- Holds a robot's cable bundle still above its turning base joint, so that the lines twist only below this point.
- Datum: the bundle's centre. The bundle is 24 mm thick and already laid and plugged in when the plate goes on, so it can't be threaded through a closed hole.
- A split plastic gland grips the bundle: 60 mm square flange, 43 mm spigot 4 mm long, four 5.5 mm holes at ±23, ±23 mm.
- The turret offers two bosses, 16 mm across, 44 mm to either side, with M6 threads 14 mm deep.
- A motor's flat side stands 31.7 mm from the centre, parallel to the line of the bosses.
- Load: about 1 N m of twist, reversing at each cycle, and the bundle's weight.
- Some cable grease. 800 a year.

The plate must slip on sideways, so its middle opening continues into a slot through one edge. The slot is 26 mm wide for the 24 mm bundle. The opening is 44 mm wide for the 43 mm spigot, which can't escape through the slot.

Once the gland's square flange is screwed down, it bridges the slot and stiffens the plate there.

Laser-cut S235, 4 mm thick, matches the spigot's length and gives the gland's M5 screws five turns of thread. No nuts are needed underneath, where nobody can reach. The plate is tapped, tumbled and zinc plated.

Its body is 60 mm square like the gland, which leaves 1.7 mm to the motor. Two ears, 18 mm wide, reach out to the bosses and make it 106 mm long. The twist puts only 1 / 0.088 = 11 N on each M6 screw.

CAD program (CadQuery, mm):

```python
"""Turret clamp plate."""

import cadquery as cq


def corners(u, v):
    return [(a * u, b * v) for a, b in ((1, 1), (-1, 1), (-1, -1), (1, -1))]


CLAMP_PLATE_THICK = 4
GLAND_SPIGOT = 43
GLAND_HALF = 30
GLAND_HOLES = corners(23, 23)
J1_BUNDLE = 24
TURRET_CLAMP_EAR = 44
M6_CLEAR = 6.6
GLAND_TAP = 5


def clamp_plate(ear):
    """It carries a gland, and slips over the finished harness by a slot toward +y; the ears lie along x."""
    slot, room = J1_BUNDLE / 2 + 1, GLAND_SPIGOT / 2 + 0.5
    thick = CLAMP_PLATE_THICK

    # square plate with an ear on each side
    ears = cq.Workplane("XY").rect(2 * (ear + 9), 18).extrude(thick).edges("|Z").fillet(8)
    plate = (
        cq.Workplane("XY")
        .rect(2 * GLAND_HALF, 2 * GLAND_HALF)
        .extrude(thick)
        .edges("|Z")
        .fillet(5)
        .union(ears)
        .edges(cq.selectors.BoxSelector((-GLAND_HALF - 1, -10, 1), (GLAND_HALF + 1, 10, thick - 1)))
        .fillet(3)
    )

    # room for the gland spigot, open toward +y through the slot
    half = [(slot, GLAND_HALF), (slot, room - 4), (room, slot - 4), (room, -room)]
    opening = (
        cq.Workplane("XY")
        .polyline(half + [(-u, v) for u, v in half[::-1]])
        .close()
        .extrude(thick)
        .edges(cq.selectors.BoxSelector((-room - 1, slot - 5, 1), (room + 1, slot - 3, thick - 1)))
        .fillet(8)
        .edges(cq.selectors.BoxSelector((-slot - 1, room - 5, 1), (slot + 1, room - 3, thick - 1)))
        .fillet(2)
        .edges("|Z and <Y")
        .fillet(room - 2)
    )
    plate = (
        plate.cut(opening)
        .edges(cq.selectors.BoxSelector((-slot - 1, GLAND_HALF - 1, 1), (slot + 1, GLAND_HALF + 1, thick - 1)))
        .fillet(2)
    )

    # screw holes in the ears, tapped holes for the gland
    return (
        plate.faces(">Z")
        .workplane(origin=(0, 0, thick))
        .pushPoints([(-ear, 0), (ear, 0)])
        .hole(M6_CLEAR)
        .pushPoints(GLAND_HOLES)
        .hole(GLAND_TAP)
    )


result = clamp_plate(TURRET_CLAMP_EAR)
```
